In a gait trainer a toothed belt pulls each foot carriage. The belt's teeth must be gripped on the carriage; design the piece that they engage.

The belt is HTD 8M, 30 mm wide, with teeth 3.4 high. It lies on edge in a bracket's slot 14.6 wide, its back against one wall. From back to tooth root the belt takes 2.24 mm; your piece gets the rest. Positions along the belt are from the piece's middle. Two 6 mm spring pins come through the bracket's other wall at ±16, at half the belt's width, and reach 6 mm into the piece. Two M6 set screws press on its back at ±28.

The pull is 1.65 kN at most and reverses with every step, all day. It must pass from teeth to piece to pins without slip. Quantity: 80 a year.

Ten teeth share the pull, 165 N each, so at 8 mm pitch the piece is 80 mm long. It is 30 wide, like the belt.

The slot leaves 12.36 mm. I make the piece 12 thick: the 0.36 mm of play is far less than the tooth height, so the teeth can't ride out even if the set screws loosen.

For 80 a year a tooth-form cutter isn't worth buying. HTD grooves are nearly round, so I drill ten 5.2 mm holes across a sawn 6061 bar and mill the face down until they open. Their centres end 0.9 mm below the face, which makes grooves 3.5 mm deep.

Milling alone would leave the grooves with sharp lips and a mouth only 4.9 mm wide, while an HTD 8M tooth is about 5.2 mm wide at its root and has a fillet there. The lips would pinch the teeth and, as the pull reverses all day, cut into them. So a corner-rounding cutter runs along both edges of every groove and gives them a radius of 0.8 mm, which opens the mouth to 5.2 mm at its narrowest.

Each pin takes 825 N on 6 by 6 mm, or 23 MPa, which suits aluminium. The pin holes are 7 mm deep and come in from the back. At ±16 they lie behind the land between two grooves, so they don't break into one.

CAD program (CadQuery, mm):

```python
"""Clamp plate. Its grooves take ten teeth of the HTD 8M belt."""

import cadquery as cq

BELT_PITCH = 8
BELT_W = 30
GROOVE_D, GROOVE_IN = 5.2, 0.9  # grooves 3.5 deep for the HTD 8M tooth of 3.4
GROOVE_LIP_R = 0.8  # opens the mouth to 5.2 and clears the fillet at the tooth's root
CLAMP_L = 80
CLAMP_PLATE_T = 12
CLAMP_PINS = (-16, 16)
CLAMP_PIN_IN = 6


def blind(diameter, depth):
    """Hole along x that ends in the drill's point."""
    return (
        cq.Workplane("XY")
        .polyline([(0, 0), (depth + 0.3 * diameter, 0), (depth, diameter / 2), (0, diameter / 2)])
        .close()
        .revolve(360, (0, 0), (1, 0))
    )


grooves = (
    cq.Workplane("XY")
    .pushPoints([(-GROOVE_IN, BELT_PITCH * (k - 4.5)) for k in range(10)])
    .circle(GROOVE_D / 2)
    .extrude(BELT_W, both=True)
)

plate = (
    cq.Workplane("XY", origin=(-CLAMP_PLATE_T, 0, 0))
    .box(CLAMP_PLATE_T, CLAMP_L, BELT_W, centered=(False, True, True))
    .cut(grooves)
    .edges("|Z and >X and (not <Y) and (not >Y)")  # all edges along the face but the plate's own two
    .fillet(GROOVE_LIP_R)
)

for y in CLAMP_PINS:
    plate = plate.cut(blind(6, CLAMP_PIN_IN + 1).translate((-CLAMP_PLATE_T, y, 0)))

result = plate
```
